Each end of our robot's inner arm has a round well that gives access to the inside of a joint. I need a lid to close it against dust and fingers. The lid lies in a milled recess 144 mm across and 3 mm deep, and nothing may stand out of it, so that no cable or sleeve catches there. Taking the recess's centre as datum, the well below is up to 117 mm wide at its mouth. Four M3 threads, 7 mm deep, lie on a 132 mm circle at 20°, 110°, 200° and 290°. One lid faces up and one faces down. They carry only their own weight and the push of a hand. The arm is a white painted casting, used in dry indoor air. We need 800 lids a year.

The lid has to fill a shallow recess and stay flush, so it is a flat disc of 5052 sheet, 3 mm thick, laser cut without any tool. At Ø143.5 it has 0.25 mm of play all round, enough for a coat of paint and for lifting it out.

Raised screw heads would stand out of the recess, so the four holes are countersunk for M3. The heads are 6.7 mm across and the cone goes 1.7 mm deep, which leaves 1.3 mm of straight hole below. The holes follow the given circle and angles. Being a quarter turn apart, they let the lid go on in any of four positions.

Painted white, it matches the arm. Aluminium also won't rust where a screwdriver scratches it.

CAD program (build123d, mm):

```python
"""Link lid."""

import math
from build123d import *

CLEARANCE = {3: 3.4, 4: 4.5, 5: 5.5, 6: 6.6, 8: 9}
SUNK_HEAD = 2.24  # ISO 10642, times the thread


def ring_of(diameter, count, start=0, centre=(0, 0)):
    """Points evenly spaced on a circle."""
    return [polar(diameter / 2, start + 360 * k / count, centre) for k in range(count)]


def polar(radius, angle, centre=(0, 0)):
    return centre[0] + radius * math.cos(math.radians(angle)), centre[1] + radius * math.sin(math.radians(angle))


LID_D, LID_T, LID_SCREWS = 143.5, 3, ring_of(132, 4, 20)
LOW = (Align.CENTER, Align.CENTER, Align.MIN)
UP = Rot(0, 0, 0)


def spots(points, z, way=UP):
    """Places on a level face that looks up or down."""
    return [Pos(x, y, z) * way for x, y in points]


def half_section(*points):
    """A sketch of (radius, z) points, to revolve about z."""
    with BuildSketch(Plane.XZ) as sketch:
        with BuildLine():
            Polyline(*points, close=True)
        make_face()
    return sketch.sketch


def turned(*points):
    with BuildPart() as part:
        revolve(half_section(*points), Axis.Z)
    return part.part


def sink(places, *steps):
    """Cuts a hole of (radius, depth) steps at each place."""
    tool = turned((0, 0), *[(r, -depth) for r, depth in steps], *([(0, -steps[-1][1])] if steps[-1][0] else []))
    with Locations(*places):
        add(tool, mode=Mode.SUBTRACT)


def countersinks(places, size, depth):
    r, hole = SUNK_HEAD * size / 2, CLEARANCE[size] / 2
    sink(places, (r, 0), (hole, r - hole), (hole, depth))


with BuildPart() as part:
    Cylinder(LID_D / 2, LID_T, align=LOW)
    countersinks(spots(LID_SCREWS, LID_T), 3, LID_T)

result = part.part
```
